On one side of a welded 4 m robot track, a strip on top of the beam carries a guide rail above and a gear rack below. This is the shorter length, from 120 to 1,960 mm past the bed's middle; we need 200 a year. Measure heights from the beam's top and inward distances from the rail's centreline.

The rail is 28 wide, sits at height 23 and takes M8 screws every 80 from the bed's middle. The beam's raw inner wall is 40 inward. The 24 × 24 rack has its back 45 inward and its top at height 5, with M6 screws from below at 53 inward, every 130 from 200 to 1,890, and a 6 mm dowel at 1,930. Guide block seals pass at height 29, up to 30 either side; a gearbox passes at height 30 from 54 inward. The rail presses with 4.7 kN, the rack pulls with 4.2 kN, and the welded beam is straight only to ±1.

Rail and rack must be true to each other on a beam that isn't, so the strip is welded on first and milled afterwards. It starts as S235 flat, 90 × 30 and 1,840 long. Milling the rail's seat down to 23 leaves 7 mm of stock, well over the beam's ±1.

A 5 mm shoulder beside the seat lines up the rail; its top at 28 stays 1 under the seals. Over the rack the strip is milled to 27, which is 3 under the gearbox. Below, a rebate 5 deep gives the rack a seat and a back shoulder at 45, so the rack never touches the raw wall 5 mm away.

There are 23 M8 threads through the seat, 14 blind M6 threads 12 deep and one reamed hole. At 9 kN each and friction of 0.12 the M6 screws hold about 15 kN, against the rack's 4.2.

The part in CadQuery (millimetres):

```python
"""Short rack strip."""

import cadquery as cq

PITCH = {3: 0.5, 4: 0.7, 5: 0.8, 6: 1, 8: 1.25, 10: 1.5, 12: 1.75, 16: 2}
CORE = {3: 2.5, 4: 3.3, 5: 4.2, 6: 5, 8: 6.8, 10: 8.5, 12: 10.2, 16: 14}


def both(v):
    return -v, v


def row(count, pitch):
    return [(k - (count - 1) / 2) * pitch for k in range(count)]


def between(xs, y, x0, x1):
    return [(x, y) for x in xs if x0 < x < x1]


BEAM_X = 280
BEAM_W = 100
RAIL_X, RAIL_W, RAIL_L, RAIL_PITCH = 270, 28, 3920, 80
STRIP_SEAT, STRIP_OUT, RAIL_SHOULDER, SEAT_IN = 23, 30, 5, 34  # the shoulder's top is milled too, and stays 1 under the blocks' seals
RACK_STRIP_W = 90
STRIP_LAND = 27  # the wide strip is milled down over the rack, and stays 3 under the drive's reducer
STRIP_JOINT = 120  # two lengths a side, to suit the table; all four are milled from one zero at the middle of the bed, which is moved along once
SHORT_STRIP = (STRIP_JOINT, RAIL_L / 2)
STRIP_TAP = 8
RACK_SEAT, RACK_SHOULDER = 5, 5  # a rebate under the strip, milled with the rail's seat; its shoulder stands off the beam's raw wall
RACK_L, RACK_BACK, RACK_BOLT_IN = RAIL_L, BEAM_X - BEAM_W / 2 - RACK_SHOULDER, 8
RACK_BOLTS, RACK_DOWELS = ([s + u for s in both(RACK_L / 4) for u in along] for along in (row(15, 130), both(950)))  # two butted lengths as one
RACK_TAP, RACK_TAP_DEPTH = 6, 12
RACK_PIN = 6

REBATE_Y = RAIL_X - RACK_BACK
RACK_HOLE_Y = REBATE_Y + RACK_BOLT_IN

strip_taps = between(row(49, RAIL_PITCH), 0, *SHORT_STRIP)
rack_taps = between(RACK_BOLTS, RACK_HOLE_Y, *SHORT_STRIP)
strip_pins = between(RACK_DOWELS, RACK_HOLE_Y, *SHORT_STRIP)

bar = (
    cq.Workplane("YZ", origin=(SHORT_STRIP[0], 0, 0))
    .polyline([
        (-STRIP_OUT, 0),
        (REBATE_Y, 0),
        (REBATE_Y, RACK_SEAT),  # the rack's seat and shoulder
        (RACK_STRIP_W - STRIP_OUT, RACK_SEAT),
        (RACK_STRIP_W - STRIP_OUT, STRIP_LAND),  # the way of the reducer
        (SEAT_IN, STRIP_LAND),
        (SEAT_IN, STRIP_SEAT),  # the rail's seat, and the way of its blocks
        (-RAIL_W / 2, STRIP_SEAT),
        (-RAIL_W / 2, STRIP_SEAT + RAIL_SHOULDER),  # top of the rail's shoulder
        (-STRIP_OUT, STRIP_SEAT + RAIL_SHOULDER),
    ])
    .close()
    .extrude(SHORT_STRIP[1] - SHORT_STRIP[0])
)

# the rail's tapped holes, through
bar = (
    bar.copyWorkplane(cq.Workplane("XY", origin=(0, 0, STRIP_SEAT)))
    .pushPoints(strip_taps)
    .hole(STRIP_TAP, STRIP_SEAT)
)

# the rack's tapped holes, blind from below, with their core holes
rack_seat = cq.Workplane("XY", origin=(0, 0, RACK_SEAT))
bar = (
    bar.copyWorkplane(rack_seat)
    .pushPoints(rack_taps)
    .circle(RACK_TAP / 2)
    .cutBlind(RACK_TAP_DEPTH)
    .copyWorkplane(rack_seat)
    .pushPoints(rack_taps)
    .circle(CORE[RACK_TAP] / 2)
    .cutBlind(RACK_TAP_DEPTH + 3 * PITCH[RACK_TAP])
)

# the rack's dowel holes, reamed through
result = (
    bar.copyWorkplane(cq.Workplane("XY", origin=(0, 0, STRIP_LAND)))
    .pushPoints(strip_pins)
    .hole(RACK_PIN, STRIP_LAND - RACK_SEAT)
)
```
